Every 2,100 mm along a laminator, one of these supports carries a raised walkway and its handrail from a deck beam 200 high. From the beam's top and outer face, the underside of the walkway's tray, 4 thick, is level with that top and its toe board's outer face stands 651 out; the handrail, a channel 40 x 40, has its outer side in the same plane and its top 995 up. People put up to 3 kN on the walkway and lean on the rail, and the doors below, flush with the beam's face, rise to 205 under its top as they are unhooked; 2,220 supports are needed a year.

Bracket and post are cut as one plate, so no weld has to carry the moment where they meet. The plate is S235, 15 thick, laser-cut, with its edges broken for hands, and painted after welding.

The bracket is 200 deep at the beam, for a weld over the beam's full height, and still clears a rising door by 5. It tapers to 35 under the toe board. A triangular window leaves bars of about 35 to 40. With 3 kN at the outer edge, the plate is loaded most where the window ends, 163 from the toe board and 76 deep: 3,000 x 163 / (15 x 76² / 6) = 34 MPa.

The post stands outside toe board and handrail and takes nothing from the walkway's width. Where it joins the bracket, 35 deep, it begins to yield at a push of 235 x 3,062 / 1,012 = 711 N on the rail's top.

The rail so stands 991 over the tread. Where rules ask for 1.1 m, the post must be 109 longer.

CAD program (CadQuery, mm):

```python
"""Stanchion. The origin lies at the toe board's outer face, level with the beam's top; the beam's outer face is at x = -reach."""

import cadquery as cq

BODY_W = 3650
SKIN_X = BODY_W / 2
DECK_BEAM_H, WALK_Z = 200, 1950  # the walkways' underside is level with the deck beams' top
WALK_X = 2476
HANDRAIL_Z = 2945
STANCHION_T, STANCHION_W = 15, 40
ALONG_Y = "XZ"
reach = WALK_X - SKIN_X

post = HANDRAIL_Z - WALK_Z
bracket = (
    cq.Workplane(ALONG_Y)
    .polyline([
        (-reach, 0), (-reach, -DECK_BEAM_H), (0, -35),
        (STANCHION_W, -20), (STANCHION_W, post), (0, post), (0, 0),
    ])
    .close()
    .polyline([(35 - reach, -35), (35 - reach, 45 - DECK_BEAM_H), (-0.25 * reach, -35)])
    .close()
    .extrude(STANCHION_T / 2, both=True)
)

result = bracket
```
